An air purifier's round filter slides in loose through a rear door and must then be pressed up against its seal. Fixed ramps lift its front; this part lifts the rear as the door is pushed home.

Heights are from the filter's seat, radii from the tower's axis.

- Filter: 274 mm across, 1.4 kg, with a chamfer 2 mm high and 3 mm wide round its lower edge. It must end 5.5 mm up, centred within about 0.5 mm.
- Seal: a foam ring on the filter's top, squeezed by 2.8 mm once the filter is up. It pushes the filter down.
- Fixed ramps: two, 26 degrees either side of the front, each with a flat lug at 137.5 mm radius.
- The part travels with the door, straight inward, and slides on the flat seat, which ends at 131 mm radius; the floor beyond lies lower.
- Door: 3 mm thick, its inner face curved at about 188 mm radius and leaning slightly outward. Air holes of 3.8 mm lie on its centre line at 7 and 19 mm up.
- Nothing may show or stand proud outside.
- It should block as few air holes as possible.
- 150 a year.

A wedge on the door makes closing and lifting one movement, so nobody can forget to clamp the filter.

Its nose starts 0.8 mm high, well under the filter's 2 mm chamfer, and climbs to 5.5 mm over 18 mm, a slope of about 15 degrees. A level land of 7.5 mm then carries the rim, so neither the filter's weight nor the seal's push drives the door back. Behind the land a lug rises to 16 mm at 137.5 mm radius, 0.5 mm outside the filter, and centres it fore and aft. Its face is flat, so it doesn't hold the filter sideways: a filter that lies against it, and not against both front lugs, can stand 2.2 mm to one side, where 0.5 mm is allowed. So two fixed stops, one on each side of the filter, are asked of the designer of the floor that they stand on. Each has a flat face 137.5 mm from the axis, 12 mm long fore and aft and centred abreast of the axis, and rises to 16 mm like the lug. It reaches out to 150 mm at most, for cables come up close behind it. The stops leave the filter 0.5 mm to either side.

The back follows the door's curve and is bonded to it. Two 3.6 mm pegs enter the air holes on the centre line and place the wedge without a jig. They are 2.5 mm long in a 3 mm wall, so they stay below the surface. At 20 mm wide and 25 mm high, the wedge covers only the two holes that its pegs fill.

It is printed in ABS, lying on its side. The slope is then drawn as a smooth line in every layer and has no steps to catch the filter. The pegs stand out 8 mm above the bed, and need support under them.

The part in CadQuery (millimetres):

```python
"""Filter wedge. Bonded inside the door, with its pegs in two air holes; it slides on the filter's seat.

The seat is at z = 645, for z = 0 is the floor under the tower. The tower's axis is x = y = 0, and y runs out to the door.
"""

import math
import cadquery as cq

BOND = 0.15  # glue line
WALL = 3
HEAD_Z = 773
FILTER_SEAT = 645
HEAD_R = 200
BAND = [(190, 641.5), (HEAD_R, HEAD_Z)]
INTAKE_D, INTAKE_ROWS = 3.8, range(652, 749, 12)
PEG = (3, 2.5)
FILTER_D = 274
FILTER_LIFT = 5.5
RAMP_W = 20
RAMP_TIP = 0.8
RAMP_LUG = 16
RAMP_R = (106, 127, FILTER_D / 2 + 0.5, 145, 150)
WEDGE_R = (112, 130)

(r0, z0), (r1, z1) = BAND
slope = (r1 - r0) / (z1 - z0)


def on_shell(z):
    """The place that touches a shell at that height: x level, y upward, z outward."""
    return cq.Plane(origin=(0, r0 + slope * (z - z0), z), xDir=(-1, 0, 0), normal=(0, 1, -slope))


def ramp_nose(tip, land):
    """The side line (radius, height) of a slope that lifts the filter, from the top of the lug that centres it."""
    lug = RAMP_R[2]
    return [(lug, FILTER_SEAT + RAMP_LUG), (lug, FILTER_SEAT + FILTER_LIFT), (land, FILTER_SEAT + FILTER_LIFT), (tip, FILTER_SEAT + RAMP_TIP),
            (tip, FILTER_SEAT)]


top = INTAKE_ROWS[1] + 6
side = [*ramp_nose(*WEDGE_R), (HEAD_R, FILTER_SEAT), (HEAD_R, top), (HEAD_R - 25, top)]
wedge = (
    cq.Workplane("YZ")
    .polyline(side).close()
    .extrude(RAMP_W / 2, both=True)
    .edges(cq.selectors.NearestToPointSelector((0, HEAD_R - 25, top)))
    .fillet(10)
)

inset = (WALL + BOND) * math.hypot(1, slope)
back = (
    cq.Workplane("XZ")
    .polyline([(0, z0), (r0 - inset, z0), (r1 - inset, z1), (0, z1)]).close()
    .revolve(360, (0, 0, 0), (0, 1, 0))
)
wedge = wedge.intersect(back)

for z in INTAKE_ROWS[:2]:
    peg = (
        cq.Workplane(on_shell(z))
        .workplane(offset=-WALL - PEG[1])
        .circle((INTAKE_D - 0.2) / 2)
        .extrude(2 * PEG[1])
    )
    wedge = wedge.union(peg)

result = wedge
```
